The rover's suspension links end in M10 rod ends, and each rod end's ball is bolted at a distance from a flat steel lug. This part fills that distance. There are 16 per rover, so 48 a year.

- Bolt: M10, through everything, with a lock nut.
- Ball: 19 mm in diameter and 14 wide, so its flat face is only 12.8 across.
- Gap from the ball's face to the lug: 17 mm.
- The rod end's housing is 10.5 wide and 28 across. It must stay free to tilt on the ball.
- Worst load: 1.9 kN across the bolt at the ball's centre, when a wheel stalls against a rock.

It sits low beside the wheels, in soil and damp, and is never serviced.

At the lug the spacer wants to be wide, and at the ball narrow. The load of 1.9 kN acts 17 + 7 = 24 mm from the lug and tips the stack with 46 N m, so the foot is 18 mm across. At the ball a straight 18 mm bush would touch the rod end's housing after about 10° of tilt. The last 4 mm therefore taper to 14 mm, which allows nearly 13° and still covers the ball's face.

The length is 17 mm, to fill the gap, and the bore 10.2 mm, to slide over the bolt.

The bolt's whole clamp force passes through a ring little more than 1 mm wide at the ball. To keep the foot from lifting under the 46 N m, the bolt must clamp with about 16 kN; on the ring's 48 mm² that is 330 MPa. Aluminium would dent there and let the bolt go slack, and so would 303 stainless steel, which yields at about 240. So I chose 17-4PH stainless steel in condition H1025, which yields at about 1000 MPa. It also needs no coating in wet soil. The part is turned from 20 mm bar in one clamping and parted off. The bar is bought in that condition, so nothing is hardened after turning.

The part in build123d (millimetres):

```python
"""Ball spacer, of 17-4PH stainless steel in condition H1025."""

import math
from build123d import *

POINT = 0.3  # a drill's point, in diameters


def facing(at, z_dir, x_dir=None):
    """The place at a point whose Z points this way."""
    return Plane(origin=at, x_dir=x_dir, z_dir=z_dir).location


def broken(corners):
    """A profile whose corners (r, z, chamfer) are cut off."""
    out = []
    for k, (r, z, *size) in enumerate(corners):
        for other in (corners[k - 1], corners[(k + 1) % len(corners)]) if size else ():
            length = math.hypot(other[0] - r, other[1] - z)
            out.append((r + (other[0] - r) * size[0] / length, z + (other[1] - z) * size[0] / length))
        out += [] if size else [(r, z)]
    return out


def half_section(corners):
    """The sketch of a round piece, from corners (r, z) or (r, z, chamfer)."""
    return Face(Wire.make_polygon([(r, 0, z) for r, z in broken(corners)]))


def drill(holes):
    """Cuts these holes into the part that is being built."""
    tools = []
    for h in holes:
        r = (h.ream or h.d) / 2
        wide, deep = h.seat or h.tap or (2 * r, 0)
        mouth = [(h.sink / 2, -0.5), (h.sink / 2, 0), (r, h.sink / 2 - r)] if h.sink else [(wide / 2, -0.5), (wide / 2, deep), (r, deep)] if deep else [(r, -0.5)]
        side = half_section([(0, -0.5), *mouth, (r, h.depth), (0, h.depth + POINT * h.d)])
        tools.append(facing(h.at, h.along) * Solid.revolve(side, 360, Axis.Z))
    add(tools, mode=Mode.SUBTRACT)


SPACER = 17
BALL_SPACER = [(5.1, 0), (9, 0, 0.3), (9, SPACER - 4), (7, SPACER), (5.1, SPACER)]
corners = BALL_SPACER
holes = ()

with BuildPart() as piece:
    revolve(half_section(corners), Axis.Z)
    if holes:
        drill(holes)

result = piece.part
```
